Small air cylinders slide a tank against its end stops. Each has to push near the tank's corner, where the sheet is stiff, but the nearest post stands to one side. This part bridges the gap. Datum: the rod's axis.

- Cylinder: 36 mm square, four M5 threads on a 26 mm square, 10 mm rod. The rod may pass through the part.
- Post: 40 mm wide, its centre line 70 mm to one side. Two M8 screws come through it toward the part, 30 mm above and below the rod's level.
- At half the places the cylinder lies behind the part, which sits flat on the post. At the others it stands in front, and a sleeve on each M8 screw, 20 mm across and 40 mm long, holds the part off the post.
- The push is 188 N at most.
- The part must also work turned over, for the opposite corner.
- Spatter; 160 a year.

The load is light, even on the sleeves, where the lever is longest: 188 N, 60 mm from their edge, is 11.3 N m. On the 87 mm width there, a 10 mm plate sees only 8 MPa. The thread sets the thickness. The screws arrive from behind the post, so the plate itself must be tapped, and 10 mm gives M8 a full diameter of thread and a little more.

It is laser-cut from S235, then tapped. The outline wraps the holes: 16 mm radii round the post's screws and 9 mm round the cylinder's. This gives a tapered plate without sharp corners.

Where the cylinder lies behind the plate, the rod passes through a 14 mm hole with 2 mm clear all round. The shape is symmetrical about the rod's level and flat on both faces, so one part serves both hands.

CAD program (CadQuery, mm):

```python
"""Clamp plate."""

import math
import cadquery as cq

CLEAR = {3: 3.4, 4: 4.5, 5: 5.5, 6: 6.6, 8: 9, 10: 11, 12: 13.5, 16: 18}
STRIP_HOLES = (180, 270)
END_POST_X = sum(STRIP_HOLES) / 2
CLAMP_PITCH = 60
CLAMP_PLATE_T = 10
END_PUSHER = {"rod": 10, "square": 26, "screw": 5}
CORNER_INSET = 35  # the end cylinders and end stops meet the end plates this far from wall and floor: there the sheet is stiff, and the seams stay free
TANK_W = 660
END_PUSH_X = TANK_W / 2 - CORNER_INSET
CLAMP_ASIDE = END_PUSH_X - END_POST_X


def wrap(circles):
    """The outline of a band laid anticlockwise round circles (x, y, r); a negative r is a hollow."""
    runs = []
    for (ax, ay, ar), (bx, by, br) in zip(circles, circles[1:] + circles[:1]):
        heading = math.atan2(by - ay, bx - ax) - math.asin((br - ar) / math.hypot(bx - ax, by - ay))
        ox, oy = math.sin(heading), -math.cos(heading)
        runs.append(((ax + ox * ar, ay + oy * ar), (bx + ox * br, by + oy * br)))
    outline = cq.Workplane("XY").moveTo(*runs[0][0])
    for (_, end), (following, _) in zip(runs, runs[1:] + runs[:1]):
        outline = outline.lineTo(*end).tangentArcPoint(following, relative=False)
    return outline.close()


CLAMP_BOLTS = [(-CLAMP_ASIDE, y) for y in (-CLAMP_PITCH / 2, CLAMP_PITCH / 2)]


def make_clamp_plate():
    """Bolted on a post, with the cylinder behind it at the origin."""
    square = END_PUSHER["square"]
    half = square / 2
    return (
        wrap([(-CLAMP_ASIDE, CLAMP_PITCH / 2, 16), (-CLAMP_ASIDE, -CLAMP_PITCH / 2, 16), (half, -half, 9), (half, half, 9)])
        .extrude(CLAMP_PLATE_T)
        .faces(">Z")
        .workplane(origin=(0, 0, 0))
        .hole(END_PUSHER["rod"] + 4)
        .rarray(square, square, 2, 2)
        .hole(CLEAR[END_PUSHER["screw"]])
        .pushPoints(CLAMP_BOLTS)
        .hole(8)
    )


result = make_clamp_plate()
```
